An aircraft's nose camera hangs between two side pieces, and this is the left one. Datum: the camera's tilt axis; +y forward, z up, left is -x.

- It stands between two plates, at z = -18.85 and z = 14.15. An M3 screw enters 5 mm from each: below at (-14.25, -2.5), above at (-14.25, -5.5) in x and y.
- The camera's side is at x = -9.5. It has two M2 threads, 3.5 mm deep: one on the axis, one 5.2 mm from it.
- The camera tilts from level to 35 degrees up and must stop at both ends. Over that travel the second thread swings 17.5 degrees either side of straight down.
- M2 x 6 screws, heads 3.8 mm across, with 0.5 mm spring washers, hold the setting.
- Stay inside x = -18.5. The nose takes knocks; keep it light.
- 1,200 a year.

This piece is a pillar, a pivot and a tilt stop in one, in a nose that takes knocks. I mill it from 7075-T6, which stays strong in thin webs.

It is 5.5 mm thick, so an M3 thread has 1.25 mm of metal on each side. A pocket from outside leaves a 1.5 mm web and a frame round it. The M2 heads sit in this pocket, below the outer face. Both M3 holes run out into it after more than 5 mm of thread, enough for the screws.

On the inner face a 2 mm raised pad reaches the camera, so only the pad touches the camera's side. With web, pad and washer, an M2 x 6 screw has 2 mm left in the camera.

The pivot hole is 2.2 mm. Below it a slot of the same width follows a 5.2 mm radius. Its arc is 32.8 degrees; the screw's clearance adds the rest, and the slot's ends stop the camera at 0 and 35 degrees.

The part in build123d (millimetres):

```python
"""Left cheek."""

import math
from functools import cache
from build123d import *

PLATE_T = 3
BUTTON_H = 1.65  # head of an ISO 7380 M3 screw
DECK_GAP = 33
Z_BOTTOM = BUTTON_H
Z_ARM = Z_BOTTOM + PLATE_T
Z_TOP = Z_ARM + DECK_GAP
CHEEK_X, CHEEK_TOP_Y, CHEEK_FOOT_Y = 14.25, 90, 93
CAMERA_W = 19
CAMERA_Y = 95.5
CAMERA_Z = 23.5
TILT_MOST = 35
CHEEK_T, CHEEK_WEB, M2_HOLE, TILT_ARM = 5.5, 1.5, 2.2, 5.2  # TILT_ARM: from the axis to the screw in the curved slot
CHEEK_IN, CHEEK_OUT = CHEEK_X - CHEEK_T / 2, CHEEK_X + CHEEK_T / 2
CHEEK_LOW, CHEEK_HIGH = Z_ARM - CAMERA_Z, Z_TOP - CAMERA_Z
CHEEK = [(-10, CHEEK_LOW, 0.5), (3.5, CHEEK_LOW, 0.8), (8.5, 0.5, 3), (-1.5, CHEEK_HIGH, 1.5), (-10, CHEEK_HIGH, 0.5), (-10, 6.5, 2), (-8, 3, 3), (-7.2, -7, 3), (-10, -11, 1.5)]
CHEEK_WINDOW = [(-7.8, -13.5, 1.3), (1.8, -13.5, 1.3), (5.4, -0.4, 1.6), (-3, 8.6, 1.3), (-7.4, 8.6, 1.3), (-4.8, 2, 4), (-4, -7, 4)]
CHEEK_SLOT = [(-6.4, -13, 1.2), (1.2, -13, 1.2), (2.3, -9, 1.2), (-4.2, -9, 1.2)]
CHEEK_PAD = [(-4.5, -8, 2), (4.5, -8, 2), (3.5, 3.5, 3), (-3.5, 3.5, 3)]  # bears on the camera
UP = (Align.CENTER, Align.CENTER, Align.MIN)
DOWN = (Align.CENTER, Align.CENTER, Align.MAX)


def outline(corners):
    """A flat face through corners (x, y, radius)."""
    with BuildSketch(mode=Mode.PRIVATE) as face:
        points = [c[:2] for c in corners]
        area = sum(a[0] * b[1] - a[1] * b[0] for a, b in zip(points, points[1:] + points[:1]))
        Polygon(*(points if area > 0 else points[::-1]), align=None)
        for x, y, radius in corners:
            if radius:
                fillet(face.vertices().sort_by_distance((x, y, 0))[0], radius)
    return face.sketch


CHEEK_TAPS = [(CHEEK_TOP_Y - CAMERA_Y, CHEEK_HIGH, -1), (CHEEK_FOOT_Y - CAMERA_Y, CHEEK_LOW, 1)]  # y, z and way of each M3 hole
CHEEK_TAP_DEEP = 8


def tilt_slot():
    """Its ends stop the camera level and at full tilt."""
    span = TILT_MOST - math.degrees((M2_HOLE - 2) / TILT_ARM)
    with BuildSketch(mode=Mode.PRIVATE) as slot:
        with BuildLine(mode=Mode.PRIVATE):
            middle = CenterArc((0, 0), TILT_ARM, -90 - span / 2, span)
        SlotArc(middle, M2_HOLE)
    return slot.sketch


@cache
def make_right_cheek():
    with BuildPart() as cheek:
        extrude(Plane.YZ.offset(CHEEK_IN) * outline(CHEEK), amount=CHEEK_T)
        extrude(Plane.YZ.offset(CHEEK_IN + CHEEK_WEB) * outline(CHEEK_WINDOW), amount=CHEEK_T, mode=Mode.SUBTRACT)
        extrude(Plane.YZ.offset(CHEEK_IN) * outline(CHEEK_SLOT), amount=CHEEK_WEB, mode=Mode.SUBTRACT)
        extrude(Plane.YZ.offset(CAMERA_W / 2) * outline(CHEEK_PAD), amount=CHEEK_IN - CAMERA_W / 2)
        extrude(Plane.YZ * tilt_slot(), amount=CHEEK_OUT, mode=Mode.SUBTRACT)
        with Locations(Plane.YZ.offset(CHEEK_OUT)):
            Hole(M2_HOLE / 2)
        for y, z, way in CHEEK_TAPS:
            with Locations((CHEEK_X, y, z)):
                Cylinder(1.5, CHEEK_TAP_DEEP, align=UP if way > 0 else DOWN, mode=Mode.SUBTRACT)
    return cheek.part


@cache
def make_left_cheek():
    with BuildPart() as cheek:
        add(make_right_cheek())
        mirror(about=Plane.YZ, mode=Mode.REPLACE)
    return cheek.part


result = make_left_cheek()
```
